Datum: the tiller's hinge axis and the truck's centre plane.

- Thickens the ear that holds one end of a pallet truck's tiller hinge pin, and locks that pin against turning and sliding.
- The ear is a steel plate, 7.9 mm thick, with its outer face 39.0 mm from the centre plane. Its nearest edge is 18.2 mm from the axis.
- The hinge pin is 19.92 mm in diameter. It has a 4 mm cross-hole 43.0 mm from the centre plane.
- On one side of the truck a sensor's nut comes within 25 mm of the axis.
- Load: 4.4 kN on this end of the pin, when someone pushes the upright handle against its stop with 300 N.
- Two per truck, 4,000 a year. Dry indoor use.

On the ear alone, 4.4 kN would press on 20 × 7.9 mm with 28 MPa. A ring 8 mm thick on its outer face doubles the length and halves that to 14 MPa. The thickness also puts the pin's cross-hole, 4 mm from the ear, in the middle of the ring.

The outside is 37 mm. That stays clear of the sensor's nut, stands only 0.3 mm past the ear's nearest edge, and leaves 8.5 mm of wall on each side of the hinge pin. A 4 × 36 mm spring pin driven through is held in both walls and doesn't stand out.

The ring is turned from S355, which welds to the ear, with 0.5 mm chamfers. The 20 mm bore is reamed in line through both sides after welding, since the heat would otherwise leave the two ends out of line. The 4 mm hole is drilled across then as well.

CAD program (FreeCAD, mm):

```python
"""Ear boss. The origin is the middle of the ring, on the hinge axis and 43.0 mm from the truck's centre plane.
The z axis runs along the hinge axis, and y points up."""

import FreeCAD as App
import Part
from FreeCAD import Vector

HINGE_D = 20
HINGE_LOCK_D = 4
EAR_BOSS_L = 8


def pin(d, length, edge=1):
    """A chamfered pin, centred on the origin."""
    body = Part.makeCylinder(d / 2, length, Vector(0, 0, -length / 2))
    rims = [e for e in body.Edges if isinstance(e.Curve, Part.Circle)]
    return body.makeChamfer(edge, rims)


ring = pin(37, EAR_BOSS_L, 0.5)
ring = ring.cut(Part.makeCylinder(HINGE_D / 2, 2 * EAR_BOSS_L, Vector(0, 0, -EAR_BOSS_L)))
ring = ring.cut(Part.makeCylinder(HINGE_LOCK_D / 2, 800, Vector(0, -400, 0), Vector(0, 1, 0)))

result = ring
Part.show(result)
```
